Twin wheels on a glass lifter are held by six M12 studs a side, and a sleeve on each stud keeps the two wheel discs apart. The facing sides of the discs are 108 mm apart. Their stud holes are 13.5 mm, on a 140 mm circle, around a hub barrel of 110 mm diameter. Tightening puts up to 55 kN on a stud, and all six sleeves must share it evenly. They sit in road dirt and water, and 1,440 are needed a year.

Thick-walled S355 tube already has nearly the right section, so the sleeve is cut from it and faced. Facing matters more than the diameters: if one sleeve were longer than the rest, it would take the clamping load and tilt the outer wheel.

The length is 108 mm. The 13 mm bore slips over an M12 stud. There is 15 mm between the stud's axis and the hub barrel, so an outside diameter of 25 mm leaves 2.5 mm free. The outer edges have 1 mm chamfers, which leave a ring of 23 mm outside diameter bearing on the disc around its 13.5 mm hole. That is about 272 mm², or 202 MPa at 55 kN, against a yield of 355 MPa. Zinc plating protects the sleeve.

CAD program (CadQuery, mm):

```python
"""Wheel spacer."""

import cadquery as cq

LEAD = 1  # lead-in chamfer
RIM_T = 8
TYRES_Y = (334, 450)
SPACER = (25, 13)
SPACER_L = TYRES_Y[1] - TYRES_Y[0] - RIM_T


spacer = (
    cq.Workplane("XY")
    .circle(SPACER[0] / 2)
    .extrude(SPACER_L)
    .faces("<Z or >Z")
    .edges()
    .chamfer(LEAD)
    .faces(">Z")
    .workplane(origin=(0, 0, SPACER_L))
    .hole(SPACER[1])
)

result = spacer
```
